From a contactor's terminal, this conductor crosses two other phases to reach its own common bar. Datum: the contactor's M8 stud, on the front face of its terminal; y up, z forward.
- Own common bar: M8 stud at y 180, front face at z -76.
- Other phases' common bars cross behind at y 60 and y 120. Each is 20 high with its front face at z -76, and their studs stand 20 further forward.
- The neighbouring phase's riser runs parallel, 45 mm to the left.
- Keep at least 15 mm of air to any other phase.
- Both studs take an M8 nut on an 18 mm washer, tightened from the front.
- 228 A continuous.
- Two a cabinet, 1,000 a year.

The safest way past the other bars is to stay at the contactor's level and drop only at the end. So it runs straight up, 56 mm in front of their studs, then falls 76 mm to its own bar.

The drop's place is a compromise. At y 152 its near face is 19.5 mm from the last foreign bar, above the 15 asked. The lower flat then begins at 159.5, well before the washer's edge at 171. Further up, the fold would crowd the washer; further down, the air gap shrinks.

It is 20 × 5 mm ETP copper, which leaves 25 mm to a neighbour of the same width and gives 2.3 A/mm², with about 2.2 W lost between the studs when the copper is at 20 °C. Laser cutting makes the blank with its two 9 mm holes, and two square folds of 5 mm inside radius make the step. Tin protects the joints.

The part in CadQuery (millimetres):

```python
"""Riser L3."""

import cadquery as cq

SWITCH_Z = 940
CHASSIS_HAT = (166, 14, 24)
CONTACT_GAP, WIPE = 7, 2
STROKE = CONTACT_GAP + WIPE
CORE_W = 84
CORE_LEG = 27.5
ARMATURE_LEG = 14.5
YOKE = CORE_W / 6
CORE_Z = 2.5
POLE_Z = CORE_Z + YOKE + CORE_LEG
ARMATURE_Z = POLE_Z + STROKE + ARMATURE_LEG + YOKE  # its back, open
ARMATURE_FLOAT = 1.5
BEAM_T = 6
CEILING_Z = ARMATURE_Z + ARMATURE_FLOAT + BEAM_T  # the carrier rests here when open
DECK_Z = CEILING_Z + 8
BAR_W, BAR_T, BAR_END = 20, 5, 12  # 228 A at 2.3 A/mm2
TERMINAL_Y = 80
LOW_LEVEL = 30  # underside of the bars on the breakers' terminals
HIGH_LEVEL = CHASSIS_HAT[1] + DECK_Z + BAR_T  # and on the contactors'
COMMON_LEVEL = LOW_LEVEL + BAR_T
COMMON_Z, COMMON_PITCH, RISER_STEP = 1140, 60, 28  # 60 mm busbar system
CLEAR = {3: 3.4, 4: 4.5, 5: 5.5, 6: 6.6, 8: 9}


def common_height(pole):
    return COMMON_Z + pole * COMMON_PITCH


pole = 1

end, high, low = common_height(pole) - SWITCH_Z - TERMINAL_Y, BAR_T / 2, COMMON_LEVEL + 1.5 * BAR_T - HIGH_LEVEL
step = end - RISER_STEP
half = BAR_T / 2

# corners of the bends, as (y, z)
outer = [(step + half, high + half), (step - half, low - half)]
inner = [(step - half, high - half), (step + half, low + half)]


def bends(corners):
    first, second = [cq.selectors.NearestToPointSelector((0, y, z)) for y, z in corners]
    return first + second


bar = (
    cq.Workplane("YZ")
    .polyline([
        (-BAR_END, high + half),
        outer[0],
        inner[1],
        (end + BAR_END, low + half),
        (end + BAR_END, low - half),
        outer[1],
        inner[0],
        (-BAR_END, high - half),
    ])
    .close()
    .extrude(BAR_W / 2, both=True)
    # each bend has an inside radius of the bar's thickness
    .edges(bends(outer)).fillet(2 * BAR_T)
    .edges(bends(inner)).fillet(BAR_T)
    .faces(">Z").workplane(origin=(0, 0, 0))
    .pushPoints([(0, 0), (0, end)])
    .hole(CLEAR[8])
)

result = bar
```
